Ten desktop robot arms a year each need a fixed foot, bolted to a bench by four M5 screws at 45 degrees on a 162 mm circle. Heights are from the bench: a flat steel race, 57.5 to 63 mm from the vertical axis, must turn at height 32 under up to 12 N m of tilt, and a 40 mm hollow shaft pushes its bearing up with 300 N. The shaft's flange lies at 15 to 20, and its lug, reaching 35.5 mm out, must be stopped 2 degrees past each end of a 270 degree turn, with a 20 x 10 x 6.4 mm home switch between the stops. Counted anticlockwise from the motor bracket, as seen from above, the lug swings from 138 to 408 degrees; at 138 a 3 mm bump on the flange's 25 mm radius presses the switch's roller, which lies at 84 degrees. A motor bracket with a hollow face of 68 mm radius takes two M5 screws at height 17, 24 mm apart, above a lead opening 18 wide and 12.5 high; four M4 screws for the turret pass up at 52.5 mm radius, ±40 and ±140 degrees from the bracket. A pan 2.1 mm thick closes the foot from below on three M3 screws at 59.5 mm radius, 30, 150 and 270 degrees from the bracket, and a 2.5 mm cable tie just inside the lead opening takes the leads' pull off the bracket's sockets.

The race needs wide support against the tilt, so I use six 5 x 13 x 4 ball bearings as rollers, 60 degrees apart on radial M5 screws. Their axes lie at height 25.5, which puts their tops at 32, 1.5 mm above the deck.

The body is a PETG drum, 136 mm across and 30.5 high, with 5 mm wall and deck. It is filament printed deck down, so that roller pockets and bearing seat stand upright. The four bench lugs then stand out 21 mm from the wall, 20.5 mm above the bed, and need support under them. Each roller sits in a block 20 mm wide that joins deck and wall.

The central 40 x 52 x 7 bearing enters from below and stops against a 2 mm lip, which takes the 300 N. Two blocks under the deck catch the shaft's lug; their ends are cut to its shape, so it lands on a face and not on an edge. The switch sits between them in slots, 1 mm each way, to set the home point. The lugs for the bench bolts are 10 mm thick.

The part in CadQuery (millimetres):

```python
"""Base."""

import math
import cadquery as cq

BASE_RANGE = (-40, 230)  # beyond this the shoulder motor meets the base motor
OVERRUN = 2  # from each end of the base's range to its hard stop
LEAD_IN = 0.5
PLAY = 0.15  # each side of a printed register
PRESS = 0.08  # a bearing in a printed seat, or on a printed journal
CLEAR = {2: 2.4, 3: 3.6, 4: 4.5, 5: 5.5}
POCKET = {2: 4.4, 3: 6.2, 4: 7.8, 5: 10.4}  # counterbores
NUT = {2: (4, 1.6), 3: (5.5, 2.4), 4: (7, 3.2), 5: (8, 2.5)}  # across flats, height; M5 is the thin nut
INSERT_L = {2: 4, 3: 4, 4: 6, 5: 7}  # heat-set; the hole is 1 over the thread
B695 = (5, 13, 4)
B6808 = (40, 52, 7)
SWITCH_L = 19.8
SWITCH_T = 6.4
SWITCH_BELOW = 2.9
SWITCH_HOLES = 9.5
LEVER_HINGE = (-8.6, 7.6)
LEVER_L = 16
LEVER_LIFT = 12.5
LEVER_ROLLER = 4.8
LEVER_RISE = 3.4
LEVER_PRESS = 2.8
SWITCH_SLIDE = 1  # each way in its slots: takes up the scatter of the trip point and of the printed cam
BUMP_H = 3
DRUM_R = 68
BASE_H, BASE_WALL = 30.5, 5
LUG_R, LUG_T, LUG_TIP, LUG_ROOT, LUG_HOLE = 81, 10, 8, 11.5, 5.5
ROLLERS, ROLLER_Z, ROLLER_R, ROLLER_SEAT, ROLLER_NUT_R = 6, 25.5, (58, 62), 65, 54
ROLLER_BLOCK, RIB_T, RIB_ANGLES = ((47, 64), 20, 17), 3, (30, 150, 210, 270, 330)  # radii, width, underside
BASE_BEARING_Z, BASE_BOSS_D, BASE_LIP_D = 21.5, 62, 49
HUB_FLANGE = (15, 20)
HUB_R = 25
STOP_ANGLE, STOP_R, STOP_LUG, SWITCH_SECTOR = 178, (30, 46), ((14, 10), (32, 3.5)), (76, 110)
TIE_X = 58.5
TIE_W = 2.5
TIE_T = 1
TIE_LOOP = (12.8, (3.2, 12.2))
BASE_CAM_ANGLE, BASE_SWITCH_SEAT = 84, 3.2  # where the switch's roller lies
CABLE_GATE = (18, 12.5)
PAN_T, PAN_SCREW_R, PAN_BOSS_D = 2.1, 59.5, 7.6
FOOT_R = 52.5
FOOT_ANGLES = (40, 140, 220, 320)
BRACKET_SCREWS = [(-12, 17), (12, 17)]
ON_AXIS = [(0, 0)]


def polar(r, angle, centre=(0, 0)):
    return centre[0] + r * math.cos(math.radians(angle)), centre[1] + r * math.sin(math.radians(angle))


def both(half, middle=0):
    return middle - half, middle + half


def block(x, y, z):
    size = [abs(b - a) for a, b in (x, y, z)]
    return cq.Workplane().box(*size).translate((sum(x) / 2, sum(y) / 2, sum(z) / 2))


def rod(axis, d, span, spots=ON_AXIS):
    """Cylinders along x or z, over a span of that axis."""
    plane, origin = {"x": ("YZ", (span[0], 0, 0)), "z": ("XY", (0, 0, span[0]))}[axis]
    return cq.Workplane(plane, origin=origin).pushPoints(spots).circle(d / 2).extrude(span[1] - span[0])


def turned(solid, angle):
    return solid.rotate((0, 0, 0), (0, 0, 1), angle)


def insert_hole(axis, size, mouth, way, spots, spare=1.5):
    return rod(axis, size + 1, (mouth, mouth + way * (INSERT_L[size] + spare)), spots)


def hull(start, r0, end, r1, z=0):
    """Two circles and their common tangents."""
    heading = math.degrees(math.atan2(end[1] - start[1], end[0] - start[0]))
    spread = math.degrees(math.acos((r0 - r1) / math.dist(start, end)))
    left, right = heading + spread, heading - spread
    return (
        cq.Workplane("XY", origin=(0, 0, z))
        .moveTo(*polar(r0, left, start))
        .threePointArc(polar(-r0, heading, start), polar(r0, right, start))
        .lineTo(*polar(r1, right, end))
        .threePointArc(polar(r1, heading, end), polar(r1, left, end))
        .close()
    )


def sector(r, start, end, z=0):
    return (
        cq.Workplane("XY", origin=(0, 0, z))
        .moveTo(0, 0)
        .lineTo(*polar(r, start))
        .threePointArc(polar(r, (start + end) / 2), polar(r, end))
        .close()
    )


def ring_face(bearing):
    """Diameters up to which a shoulder touches the inner ring only, and from which the outer ring only."""
    d, outside, _ = bearing
    return d + 0.3 * (outside - d), outside - 0.3 * (outside - d)


LEVER_TIP = polar(LEVER_RISE, LEVER_LIFT + 90, polar(LEVER_L, LEVER_LIFT, LEVER_HINGE))
SWITCH_SCREWS = [(x, 0) for x in both(SWITCH_HOLES / 2)]
BASE_SWITCH_Z = (sum(HUB_FLANGE) + SWITCH_T) / 2
FOOT_SCREWS = [polar(FOOT_R, a) for a in FOOT_ANGLES]
PAN_SCREWS = [polar(PAN_SCREW_R, RIB_ANGLES[0] + 120 * k) for k in range(3)]
BRACKET_INSERT_X = DRUM_R - 2.2

inside, under = DRUM_R - BASE_WALL, BASE_H - BASE_WALL
radii, width, bottom = ROLLER_BLOCK
roller_angles = [360 / ROLLERS * k for k in range(ROLLERS)]

# for a roller, with a land against each side of its inner ring
roller_axis = [(0, ROLLER_Z)]
pocket = block(
    (ROLLER_R[0] - LEAD_IN, ROLLER_R[1] + LEAD_IN),
    both(B695[1] / 2 + 0.8),
    (ROLLER_Z - B695[1] / 2 - 0.8, BASE_H),
)
for span in ((ROLLER_R[0] - LEAD_IN, ROLLER_R[0]), (ROLLER_R[1], ROLLER_R[1] + LEAD_IN)):
    pocket = pocket.cut(rod("x", ring_face(B695)[1] - 1.5, span, roller_axis))
pocket = (
    pocket.union(rod("x", B695[0] + 0.2, (radii[0] + 1, ROLLER_SEAT), roller_axis))
    .union(rod("x", POCKET[5], (ROLLER_SEAT, DRUM_R + 1), roller_axis))
    .union(
        block(
            (ROLLER_NUT_R - NUT[5][1] - 2 * PLAY, ROLLER_NUT_R),
            both(NUT[5][0] / 2 + PLAY),
            (ROLLER_Z - NUT[5][0] / math.sqrt(3) - PLAY, BASE_H),
        )
    )
)

# drum and its lugs
base = rod("z", 2 * DRUM_R, (0, BASE_H))
lug = hull((inside, 0), LUG_ROOT, (LUG_R, 0), LUG_TIP).moveTo(LUG_R, 0).circle(LUG_HOLE / 2).extrude(LUG_T)
for angle in (45, 135, 225, 315):
    base = base.union(turned(lug, angle))
base = base.cut(rod("z", 2 * inside, (0, under)))

# bearing boss, roller blocks and ribs
base = base.union(rod("z", BASE_BOSS_D, (BASE_BEARING_Z, under)))
roller_block = block(radii, both(width / 2), (bottom, under))
for angle in roller_angles:
    base = base.union(turned(roller_block, angle))
rib = block((BASE_BOSS_D / 2 - 1, inside + 1), both(RIB_T / 2), (bottom, under))
for angle in RIB_ANGLES:
    base = base.union(turned(rib, angle))
base = base.cut(rod("z", 2 * (sum(STOP_LUG[1]) + 1), (bottom, BASE_BEARING_Z)))  # the hub's lug sweeps under the ribs

base = base.union(rod("z", PAN_BOSS_D, (PAN_T, under), PAN_SCREWS))
base = base.cut(insert_hole("z", 3, PAN_T, 1, PAN_SCREWS))

# the hub's lug meets these past each end of the range; the switch lies between them
first, last = STOP_ANGLE + BASE_RANGE[0] - OVERRUN, STOP_ANGLE + BASE_RANGE[1] + OVERRUN - 360
(root, root_r), (tip, tip_r) = STOP_LUG
stop_z, stop_h = HUB_FLANGE[0], under - HUB_FLANGE[0]
for start, end, contact in ((last + 3, SWITCH_SECTOR[0], last), (SWITCH_SECTOR[1], first - 3, first)):
    stop_lug = hull(polar(root, contact), root_r, polar(tip, contact), tip_r, stop_z).extrude(stop_h)
    stop = (
        sector(STOP_R[1], start, end, stop_z)
        .extrude(stop_h)
        .cut(rod("z", 2 * STOP_R[0], (stop_z, under)))
        .cut(stop_lug)
    )
    base = base.union(stop)

tie_z = TIE_LOOP[1][1]  # saddle for the tie that takes the leads' pull off the sockets
base = base.union(block((TIE_X - 3.5, inside + 1), both(4), (tie_z - 2, bottom)))
base = base.cut(block(both((TIE_W + 1) / 2, TIE_X), both(4), (tie_z, tie_z + TIE_T + 1)))

# a switch whose roller is pressed by the bump of the hub's cam
switch = (
    cq.Workplane("XY", origin=(0, 0, BASE_SWITCH_Z))
    .transformed(rotate=(0, 0, BASE_CAM_ANGLE - 90))
    .center(-LEVER_TIP[0], HUB_R + BUMP_H + LEVER_ROLLER / 2 - LEVER_PRESS + LEVER_TIP[1])
)
base = base.union(switch.rect(SWITCH_L - 2, 2 * (SWITCH_BELOW + 2.5)).extrude(under - BASE_SWITCH_Z))
base = base.union(block(both(RIB_T / 2), (STOP_R[1], inside + 1), (BASE_SWITCH_Z, under)))  # braces the switch's seat

# slots along the way the roller is pressed; behind the seat they widen for heads or nuts, which can't turn there
base = base.cut(
    switch.pushPoints(SWITCH_SCREWS).slot2D(2 * SWITCH_SLIDE + CLEAR[2], CLEAR[2], 90).extrude(BASE_SWITCH_SEAT)
)
base = base.cut(
    switch.workplane(offset=BASE_SWITCH_SEAT)
    .pushPoints(SWITCH_SCREWS)
    .rect(NUT[2][0] + 2 * PLAY, 2 * (NUT[2][0] / math.sqrt(3) + SWITCH_SLIDE))
    .extrude(BASE_H - BASE_SWITCH_Z - BASE_SWITCH_SEAT)
)

for y, z in BRACKET_SCREWS:
    base = base.union(block((BRACKET_INSERT_X - 10, inside), both(5, y), (z - 5, under)))
base = base.cut(insert_hole("x", 5, DRUM_R, -1, BRACKET_SCREWS, spare=3.7))
base = base.cut(block((inside - 3, DRUM_R), both(CABLE_GATE[0] / 2), (0, CABLE_GATE[1])))

# bearing seat, from its chamfered mouth to its floor
seat_r, seat_top = (B6808[1] - PRESS) / 2, BASE_BEARING_Z + B6808[2]
seat = (
    cq.Workplane("XZ")
    .polyline(
        [
            (0, BASE_BEARING_Z),
            (seat_r + LEAD_IN, BASE_BEARING_Z),
            (seat_r, BASE_BEARING_Z + LEAD_IN),
            (seat_r, seat_top),
            (0, seat_top),
        ]
    )
    .close()
    .revolve(360, (0, 0, 0), (0, 1, 0))
)
base = base.cut(seat)
base = base.cut(rod("z", BASE_LIP_D, (BASE_BEARING_Z, BASE_H)))
base = base.cut(rod("z", POCKET[4] + 1, (bottom, BASE_H), FOOT_SCREWS))  # the turret's screws go in through these
for angle in roller_angles:
    base = base.cut(turned(pocket, angle))

result = base
```
